Closing the back of a joint motor, this cover also carries the rotor's two bearings and holds the round driver board, whose heat it must lead away; 5,000 are needed a year. Counted forward from the housing's rear face, the housing is 67 mm outside and 60.05 mm in bore, with four M2 threads on 31.6 mm radius at 45° to the board's screws; the bearings, 10 mm in bore, lie from 10.5 to 20.5 mm; and the board, 57 mm wide and 1.2 mm thick, lies on the face itself, with a 13 mm centre hole, two M2 screws 49.5 mm apart, three motor sockets that stand 2 mm out of its back, and two cable plugs facing back, 19.5 mm from the axis on the line across the screws. A 6 mm tube turns in the middle and carries a 9 mm magnet from 2 mm behind the face to 2 mm in front and, from the magnet back to 4 mm behind the face, a 9.7 mm plastic bush that steadies it in this cover, and the rotor spins at 6,000 rpm.

Rotor, board and housing all share this part's axis, so it is turned from 6061 bar and then pocketed on the mill.

A hollow spigot carries the bearings. It is 12.5 mm thick up to 10.5 mm, which passes the board's hole and gives the bearings a shoulder, and 10 mm beyond. The 6.6 mm bore clears the tube and widens to 9.8 mm for the magnet and the bush. Taken as 10 mm all along from the pocket's floor, 17.9 mm behind the bearings' middle, it bends there by about 0.0007 mm under 10 N of side pull. The 1.6 mm floor that it stands on gives far more: reckoned as a plain strip that a pull across the screws' line twists, it lets the bearings' middle move by roughly 0.02 mm, still little beside the 0.6 mm air gap.

A 1.2 mm rim centres the cover in the housing, so the rotor's air gap stays even.

The plate is 4 mm thick. Under the board a pocket 2.4 mm deep makes room for components, between two ledges where the board is screwed down and gives off its heat. Two slots, 18.4 mm wide, run out through the edge, so plugs go in from behind and cables can leave sideways.

The part in FreeCAD (millimetres):

```python
"""Large rear cover."""

import math
import FreeCAD as App
import Part
from FreeCAD import Vector

LEAD_IN = 0.4
SMALL_CUTTER = 3.5
FAR = 600


def sin(angle):
    return math.sin(math.radians(angle))


def cos(angle):
    return math.cos(math.radians(angle))


def polar(r, angle):
    return r * cos(angle), r * sin(angle)


BOARD_T = 1.2
BOARD_ROOM = 2.3
COVER_T, COVER_POCKET, COVER_RIM, LEDGE = 4, 2.4, 1.2, 2.3  # the ledges begin so far inside the board's screws
SPIGOT_D, SPIGOT_ROOT, SPIGOT_BORE, MAGNET_ROOM = 10, 12.5, 6.6, 9.8
SLIP = 0.04
SPIGOT_PRESS = 0.008
CORNERS = (45, 135, 225, 315)

rotor_bearing = (19, 5)
plug_slot, plug_from = 18.4, 10.5
od, stator, stack, coil = 67, 60, 15, 4.5
board_screws = 49.5
cover_r = od / 2 - 1.9
board_d = stator - 3


def section(corners):
    """The face that a turned piece is revolved from. Corners are (r, z); a third number chamfers one."""
    points = []
    for k, (r, z, *edge) in enumerate(corners):
        here = Vector(r, 0, z)
        if edge:
            for other in (corners[k - 1], corners[(k + 1) % len(corners)]):
                along = Vector(other[0], 0, other[1]) - here
                along.normalize()
                points.append(here + along * edge[0])
        else:
            points.append(here)
    return Part.Face(Part.makePolygon(points + points[:1]))


def ring_of(radius, angles, z=0):
    """Places on a circle."""
    return [Vector(*polar(radius, a), z) for a in angles]


def round_upright(shape, radius):
    """Rounds the upright edges of a flat piece."""
    return shape.makeFillet(radius, [e for e in shape.Edges if e.BoundBox.ZLength > 1])


def cover_profile():
    """z = 0 is the housing's rear face, on which the board lies too."""
    tip = stack / 2 + coil + BOARD_ROOM + BOARD_T + rotor_bearing[1]
    bore, rim = SPIGOT_BORE / 2, (stator + 0.05 - SLIP) / 2
    seat, shoulder, root = (SPIGOT_D + SPIGOT_PRESS) / 2, tip - 2 * rotor_bearing[1], SPIGOT_ROOT / 2
    recess = (board_d + 0.6) / 2
    return [(MAGNET_ROOM / 2, -COVER_T, LEAD_IN), (od / 2 - 4.2, -COVER_T, 0.3), (od / 2 - 4.2, -2), (od / 2, -2, 0.3), (od / 2, 0), (rim, 0), (rim, COVER_RIM, 0.3),
            (recess, COVER_RIM), (recess, 0), (root, 0),
            (root, shoulder), (seat, shoulder), (seat, tip, LEAD_IN), (bore, tip), (bore, 2.5), (MAGNET_ROOM / 2, 2.5)]


def cover_pocket():
    """The room under the board, between the two ledges that it is screwed to and that take its heat."""
    base = Vector(0, 0, -COVER_POCKET)
    width = board_screws - 2 * LEDGE
    pocket = Part.makeCylinder(board_d / 2 - 0.3, COVER_POCKET, base)
    pocket = pocket.common(Part.makeBox(width, FAR, COVER_POCKET, Vector(-width / 2, -FAR / 2, -COVER_POCKET)))
    pocket = round_upright(pocket, SMALL_CUTTER)
    return pocket.cut(Part.makeCylinder(SPIGOT_ROOT / 2, COVER_POCKET, base))


cover = section(cover_profile()).revolve(Vector(0, 0, 0), Vector(0, 0, 1), 360)
cover = cover.cut(cover_pocket())

for y in (plug_from, -plug_from - 40):
    plug = Part.makeBox(plug_slot, 40, 2 * COVER_T, Vector(-plug_slot / 2, y, -COVER_T))
    cover = cover.cut(round_upright(plug, SMALL_CUTTER))

for place in ring_of(cover_r, CORNERS, -COVER_T):
    cover = cover.cut(Part.makeCylinder(1.1, 2 * COVER_T, place))
for place in ring_of(board_screws / 2, (0, 180), -COVER_T):
    cover = cover.cut(Part.makeCylinder(1, 2 * COVER_T, place))

result = cover.removeSplitter()
Part.show(result)
```
